A display stand for a 2.25 kg drone has a flat plastic base, 10 mm thick, and an upright pipe of 33.4 mm outside diameter and 148 mm length; this part joins the two and keeps the pipe square to the base. Measured from the pipe's axis, the base has three countersunk 4.5 mm holes at 25 mm radius, 120 degrees apart, and the pipe ends on the base's top face. The load is 22 N with its centre at most 20 mm off the axis, indoors, and 20 pieces are needed a year.

The load is small: 22 N at 20 mm makes 0.44 N m. What matters is a long grip on the pipe and a broad foot. A cone gives both, 80 mm across at the base, 40 mm at the top and 48 mm high.

I print it in PLA, standing on its wide end. The sides slope inwards as they rise, so it needs no support, and 20 pieces a year would not repay a mould.

The bore is 33.75 mm, which leaves 0.35 mm on the diameter for glue, and 0.8 mm is broken off its upper edge to lead the pipe in. The wall at the very top is still 2.3 mm. The foot ends in a 2 mm upright rim.

Three 3 mm pilot holes, 17 mm deep, take 4 × 25 mm screws from below. These reach 15 mm into the cone, where it is thick on both sides of the hole.

The part in build123d (millimetres):

```python
"""Stand cone."""

import math
from build123d import *

BASE_T = 10
CONE_D, CONE_TOP_D, CONE_H, CONE_RIM = 80, 40, 48, 2
CONE_SCREW_R = 25
CONE_SCREW_L = 25
POST_D = 33.4
GLUE_PLAY = 0.35  # on the diameter of a printed seat
UP = (Align.CENTER, Align.CENTER, Align.MIN)
CONE_SCREWS = [(CONE_SCREW_R * math.cos(a), CONE_SCREW_R * math.sin(a)) for a in map(math.radians, (90, 210, 330))]

bore = (POST_D + GLUE_PLAY) / 2
with BuildPart() as cone:
    with BuildSketch(Plane.XZ):
        Polygon((bore, 0), (CONE_D / 2, 0), (CONE_D / 2, CONE_RIM), (CONE_TOP_D / 2, CONE_H), (bore + 0.8, CONE_H), (bore, CONE_H - 0.8), align=None)
    revolve(axis=Axis.Z)
    with Locations(*CONE_SCREWS):
        Cylinder(1.5, CONE_SCREW_L - BASE_T + 2, align=UP, mode=Mode.SUBTRACT)

result = cone.part
```
